- Task: press the upper flange of a rubber bellows against the underside of a mower's chassis tub, so that water jets and wet grass stay out of the cutter's drive.
- Datum: the cutter's axis and the tub's flat underside; z up, in mm.
- Bellows flange: 1.1 thick, outer radius 82, with a sealing bead 0.3 high at radius 71.5 on its upper face. Six screw holes at radius 76, 60 degrees apart. Inside radius 67 the bellows folds and moves.
- Tub: six bosses behind those holes for 3.5 mm thread-forming screws, heads 2.9 high.
- Below: the blade shield rises to z −10.8 at the highest cut, and mustn't touch ring or screws.
- The bellows pulls down with about 3 N.
- Yearly need: 20,000.

Rubber under a screw creeps if the screw can go on squeezing it. So the ring has a rim outside the flange, 1.1 mm high like the rubber, that seats on the tub. The rim alone doesn't do it: its middle stands 7.2 mm outside the screws. Even if the rubber bears only at its bead, 11.7 mm from the rim, it then takes 7.2 / 11.7 = 62% of each screw's force, and goes on creeping. So each screw hole has a collar, 6.5 mm across and 1.1 mm high, that seats on the tub too. The screws tighten on the collars, and the rubber is left with a fixed gap in which only its bead is crushed.

I ask the bellows' designer to open the flange's six screw holes from 3.6 to 7 mm, to let the collars through; without that the ring can't seat. The holes then start at radius 72.5, still outside the bead.

The screws are 76 mm apart, and the ring must stay flat between them to keep the bead pressed. I mould it in PA6-GF30, 3 mm thick. With the screw heads it reaches z −7, which leaves 3.8 mm to the shield at the highest cut.

The bore has radius 70: inside the bead at 71.5, so the bead is backed, and 3 mm outside the moving folds. Its lower edge is chamfered. The rim starts at radius 82.3, just clear of the flange, and ends at 84.1. Six plain 3.9 mm holes, one through each collar, take the screws.

CAD program (build123d, mm):

```python
"""Clamp ring. Its rim and collars seat on the tub's underside, which lies at z = 97 here (FLOOR_Z), not at 0."""

import math
from build123d import *

MEDIUM = (2.75, 7.4, 3.9)
FLOOR_Z = 97
BOOT_SCREW_R = 76
BELLOWS_WALL = 1.1
BELLOWS_EDGES = (27, 82)
CLAMP_BORE = 70
CLAMP_COLLAR = 6.5  # round each screw; it passes a 7 mm hole in the bellows' flange


def tan(degrees):
    return math.tan(math.radians(degrees))


def polar(radius, degrees):
    return radius * math.cos(math.radians(degrees)), radius * math.sin(math.radians(degrees))


def turned(*profile):
    """A profile (radius, z), revolved."""
    return Solid.revolve(Face(Wire.make_polygon([(r, 0, z) for r, z in profile])), 360, Axis.Z)


def post(x, y, z0, z1, d, draft=0):
    """A round boss or hole from z0 to z1, narrowing by the draft on its way."""
    return Pos(x, y) * turned((0, z0), (d / 2, z0), (d / 2 - abs(z1 - z0) * tan(draft), z1), (0, z1))


def boot_screws():
    return [polar(BOOT_SCREW_R, 30 + 60 * k) for k in range(6)]


top, rim = FLOOR_Z - BELLOWS_WALL, BELLOWS_EDGES[1] + 0.3
with BuildPart() as ring:
    add(turned((CLAMP_BORE, top), (rim, top), (rim, FLOOR_Z), (rim + 1.8, FLOOR_Z), (rim + 1.8, top), (rim + 1.75, top - 3), (CLAMP_BORE + 1, top - 3),
               (CLAMP_BORE, top - 1)))
    add([post(x, y, top - 1, FLOOR_Z, CLAMP_COLLAR, 0.5) for x, y in boot_screws()])  # the screws tighten on these, not on the rubber
    add([post(x, y, 90, 98, MEDIUM[2]) for x, y in boot_screws()], mode=Mode.SUBTRACT)

result = ring.part
```
